Design the axle for one wheel of an inline skate. It stands still while the wheel turns, and it must come out from the right with one hexagon key, some twenty times a season.

Distances run leftward from the floor of the seat in the right wall:
- Seat: 11 mm across, 2.4 mm deep; nothing may stand out of it.
- 0 to 5.0 mm: reamed 8 mm hole.
- 5.0 to 29.2 mm: gap for a 24 mm hub, with two 608 bearings (8 mm bore, 7 mm wide) and a spacer. Tightening must clamp their inner rings.
- 29.2 to 31.5 mm: 8 mm bore in the left wall.
- 31.5 to 36.6 mm: M7 × 0.75 thread, open at the far end.

It carries 670 N upward, with 136 N sideways at the road, 50 mm below. Tightening torque is 3.5 N·m. Weight matters, and it gets wet. The yearly need is 1,000.

Plain metal should carry the wheel and the thread should only pull. So a 7.97 mm shank runs 30.9 mm from the head, through both bearings and 1.7 mm into the left bore.

Each bearing passes on 335 N, and the side load adds 136 × 50 / 24.2 = 281 N at one end. Bending is then 616 × 5.2 / 49.7 = 64 MPa, which 7075-T6 carries easily at about a third of steel's weight.

A rounded relief, 6 mm across, separates shank and thread. It is the smallest section: 3.5 N·m pulls about 2.5 kN, or 88 MPa. The thread's tip stands 0.5 mm out of the wall, so that its chamfer costs no engaged turns; 4.5 mm engage.

The head, 10.5 × 2.2 mm, lies 0.2 mm below the seat's rim. Its 4 mm hexagon socket is 5 mm deep and runs on into the shank, because the head alone is too shallow for a key.

Shank and thread are turned in one chucking, which keeps them in line; the socket is broached. The thread's tip has a 60° centre hole for the tailstock, 2.5 mm across its mouth, with a 1 mm pilot. In a plain 90° cone, the tailstock's 60° centre would touch only with its point.

The part in build123d (millimetres):

```python
"""Axle. One-piece axle, the face under its head on Z = 0, the shank toward -Z."""

import math
from build123d import *

HUB_GAP = 24.2  # standard 24 mm hub on two 608 bearings, and 0.2 to slide it in
WALL, CHANNEL = 3, 33
OUTSIDE = CHANNEL / 2 + WALL
LEAD_IN = 0.3  # chamfer at the shank's end
AXLE_D, AXLE_PLAY = 8, 0.03  # bore of a 608 bearing
AXLE_THREAD = 7
AXLE_HEAD_D, AXLE_HEAD_H, AXLE_EDGE = 10.5, 2.2, 0.4
HEAD_SEAT_DEPTH = 2.4
PILOT_L = 1.7
RELIEF_D, RELIEF_L = 6, 1.2  # a fully rounded groove inside the left boss
TIP_CHAMFER = 0.5  # it stands out of the plate, so that all engaged turns are full
SOCKET_AF, SOCKET_PLAY, SOCKET_DEPTH, SOCKET_DRILL_L = 4, 0.05, 5, 6  # 4 mm hexagon key
CENTRE_D, CENTRE_ANGLE = 2.5, 60  # for the lathe's tailstock
CENTRE_PILOT_D, CENTRE_DRILL_L = 1, 2.5  # the pilot clears the point of the tailstock's centre
AXLE_SEAT = OUTSIDE - HEAD_SEAT_DEPTH
SHANK_L = AXLE_SEAT + HUB_GAP / 2 + PILOT_L
AXLE_L = AXLE_SEAT + OUTSIDE + TIP_CHAMFER


def drilled(d, depth):
    """Section of a drilled hole's floor: radius, depth."""
    return [(d / 2, depth), (0, depth + d / 2 / math.tan(math.radians(59)))]


head, shank, thread = AXLE_HEAD_D / 2, (AXLE_D - AXLE_PLAY) / 2, AXLE_THREAD / 2
socket_floor = [(r, AXLE_HEAD_H - depth) for r, depth in reversed(drilled(SOCKET_AF, SOCKET_DRILL_L))]
centre_cone_l = (CENTRE_D - CENTRE_PILOT_D) / 2 / math.tan(math.radians(CENTRE_ANGLE / 2))
centre_floor = [(r, depth - AXLE_L) for r, depth in reversed(drilled(CENTRE_PILOT_D, CENTRE_DRILL_L))]
with BuildPart() as axle:
    with BuildSketch(Plane.XZ):
        Polygon(
            *centre_floor, (CENTRE_PILOT_D / 2, centre_cone_l - AXLE_L), (CENTRE_D / 2, -AXLE_L),
            (thread - TIP_CHAMFER, -AXLE_L), (thread, TIP_CHAMFER - AXLE_L),
            (thread, -SHANK_L), (shank - LEAD_IN, -SHANK_L), (shank, LEAD_IN - SHANK_L), (shank, 0),
            (head, 0), (head, AXLE_HEAD_H - AXLE_EDGE), (head - AXLE_EDGE, AXLE_HEAD_H), (0, AXLE_HEAD_H),
            align=None,
        )
        with Locations((RELIEF_D / 2, -SHANK_L - RELIEF_L / 2)):
            SlotOverall(AXLE_D, RELIEF_L, align=(Align.MIN, Align.CENTER), mode=Mode.SUBTRACT)
        Polygon(*socket_floor, (SOCKET_AF / 2, AXLE_HEAD_H), (0, AXLE_HEAD_H), align=None, mode=Mode.SUBTRACT)
    revolve(axis=Axis.Z)
    with BuildSketch(Plane.XY.offset(AXLE_HEAD_H)):
        RegularPolygon((SOCKET_AF + SOCKET_PLAY) / 2, 6, major_radius=False)
    extrude(amount=-SOCKET_DEPTH, mode=Mode.SUBTRACT)

result = axle.part
```
